This piston meters up to 20 µl of air in one channel of a pipetting head. A head has eight of them, so 1,600 are needed a year.

- Datum: the cylinder's top, with the piston at the top of its stroke.
- Seal: a greased O-ring with a 1 mm cord (up to 1.08) in a gland 3.2 mm wide, from the datum to 1.4 mm down. The piston must never leave it.
- Metering stroke: 12.6 mm at most. Whole stroke: 24.5 mm. The bore is 2.1 mm wide and 42 mm deep.
- Carrier: a bar whose top is 43.5 mm above the datum, with a 1.6 mm hole and a recess 2.8 mm wide and 1.47 mm deep. A plate on top holds the piston down.
- Assembly: pushed in from above, through the ring, without cutting it.
- Force: about 2 N of drag, 5 N at break-out.

At 1.5 mm in diameter the piston displaces 1.77 mm² × 11.3 mm = 20 µl, inside the stroke allowed. It is 47 mm long and so reaches 3.5 mm into the cylinder at the top of its stroke.

Sixteen hundred a year, each with a head on a thin stem, suits cold heading from stainless wire; turning would waste most of a thicker bar. The head is 2.6 mm wide and 1.5 mm high, 0.03 mm proud of its recess, so the plate nips it. Centreless grinding then gives the stem its size and finish.

The end decides whether the ring survives. In its gland, the ring's bore can be as small as 3.2 − 2 × 1.08 = 1.04 mm. A 15 degree lead-in, 1.2 mm long, brings the end down to 0.86 mm, and both its edges are rounded. The full diameter begins below the gland even at the top of the stroke, so the ring never runs on the taper.

Over 45 mm the stem would buckle at about 230 N, far above 5.

The part in CadQuery (millimetres):

```python
"""Piston 20. It points down from z = 0, its head's top, which is 43.5 mm above the brief's datum."""

import math
import cadquery as cq

SMALL_PISTON, PISTON_L, PISTON_HEAD_H = 1.5, 47, 1.5  # 20 microlitres in 11.3 mm
PISTON_LEAD, PISTON_LEAD_ANGLE, PISTON_END_R, PISTON_BLEND_R = 1.2, 15, 0.1, 2  # the lead-in that opens the ring, with both edges rounded (ISO 3601-2)
PISTON_HEAD = 2.6

d = SMALL_PISTON

nose = d / 2 - PISTON_LEAD * math.tan(math.radians(PISTON_LEAD_ANGLE))
profile = (
    cq.Sketch()
    .polygon([
        (0, -PISTON_L), (nose, -PISTON_L), (d / 2, PISTON_LEAD - PISTON_L), (d / 2, -PISTON_HEAD_H),
        (PISTON_HEAD / 2, -PISTON_HEAD_H), (PISTON_HEAD / 2, 0), (0, 0), (0, -PISTON_L),
    ])
    .vertices(cq.selectors.NearestToPointSelector((nose, -PISTON_L, 0)))
    .fillet(PISTON_END_R)
    .reset()
    .vertices(cq.selectors.NearestToPointSelector((d / 2, PISTON_LEAD - PISTON_L, 0)))
    .fillet(PISTON_BLEND_R)
    .reset()
)

result = cq.Workplane("XZ").placeSketch(profile).revolve(360, (0, 0, 0), (0, 1, 0))
```
